Four of these hold a bare solid-state drive above an adapter card, so we need 80,000 a year.

Take the card's upper face as datum. The drive's board, 1.57 mm thick, must rest 2.265 mm above it, within 0.1, or its connector tongue is bent. An M2×4 screw comes down through the drive's board at 0.15 N m, about once a month for five years. The part must stand 0.3 N m without turning in the card.

The card is 1.57 mm FR4 with a plated 3.2 mm hole on the same axis. Its nearest edge is 2.8 mm from that axis, and at most 2.67 mm is free below the card. The card's other parts are already soldered when this one goes in. Dry indoor use.

Torque is the hard part: 0.3 N m in a 3.2 mm hole. I turn the part from free-cutting brass, which solders well and gives a durable M2 thread.

The spigot has 15 sharp teeth, 3.28 mm over the crests, so it presses in with 0.08 mm of bite. The 0.2 mm flutes between them let solder climb from below. It is 2.2 mm long, which leaves 0.63 mm standing out for the iron, with a 0.3 mm lead-in. At its root, 2.88 mm outside and 2 inside, 0.3 N m gives about 83 MPa in shear, which brass carries. The solder joint itself needs a torque test.

The 4 mm body is 2.265 mm high, and its shoulder sets the drive's height. It has a light knurl of its own. The thread runs right through the 4.465 mm length; the screw uses 2.43, so it never bottoms. A 2.4 mm countersink leads it in.

CAD program (FreeCAD, mm):

```python
"""Standoff."""

import math

import FreeCAD as App
import Part
from FreeCAD import Vector

BOARD_T = 1.57
SLOT_Z = 3.05
POST_D, POST_H, POST_CHAMFER = 4, SLOT_Z - BOARD_T / 2, 0.15
POST_THREAD = 2
POST_MOUTH_D = 2.4
KNURL_TEETH, KNURL_DEPTH = 18, 0.15
POST_HOLE_D, SPIGOT_TIGHT, SPIGOT_L, SPIGOT_LEAD = 3.2, 0.08, 2.2, 0.3
SPIGOT_D, SPIGOT_TEETH, SPIGOT_KNURL = POST_HOLE_D + SPIGOT_TIGHT, 15, 0.2

post = Part.makeCylinder(POST_D / 2, POST_H)
post = post.makeChamfer(POST_CHAMFER, [e for e in post.Edges if e.BoundBox.ZMin > POST_H / 2])
groove_points = [
    Vector(POST_D / 2 + KNURL_DEPTH, 0, 0),
    Vector(POST_D / 2, KNURL_DEPTH, 0),
    Vector(POST_D / 2 - KNURL_DEPTH, 0, 0),
    Vector(POST_D / 2, -KNURL_DEPTH, 0),
]
groove = Part.Face(Part.makePolygon(groove_points + groove_points[:1])).extrude(Vector(0, 0, POST_H))
knurl = [groove.rotated(Vector(0, 0, 0), Vector(0, 0, 1), 360 * n / KNURL_TEETH) for n in range(KNURL_TEETH)]

# spigot, with a sharp knurl and a lead-in
spigot_points = []
for n in range(2 * SPIGOT_TEETH):
    r = SPIGOT_D / 2 - n % 2 * SPIGOT_KNURL
    a = math.pi * n / SPIGOT_TEETH
    spigot_points.append(Vector(r * math.cos(a), r * math.sin(a), 0))
spigot = Part.Face(Part.makePolygon(spigot_points + spigot_points[:1])).extrude(Vector(0, 0, -SPIGOT_L))
lead_r = SPIGOT_D / 2 - SPIGOT_LEAD
lead = Part.makeCone(lead_r, lead_r + SPIGOT_L, SPIGOT_L, Vector(0, 0, -SPIGOT_L))

standoff = post.cut(knurl).fuse(spigot.common(lead))

hole = Part.makeCylinder(POST_THREAD / 2, POST_H + SPIGOT_L + 2, Vector(0, 0, -SPIGOT_L - 1))
mouth = Part.makeCone(0, POST_MOUTH_D / 2, POST_MOUTH_D / 2, Vector(0, 0, POST_H - POST_MOUTH_D / 2))

result = standoff.cut(hole).cut(mouth)
Part.show(result)
```
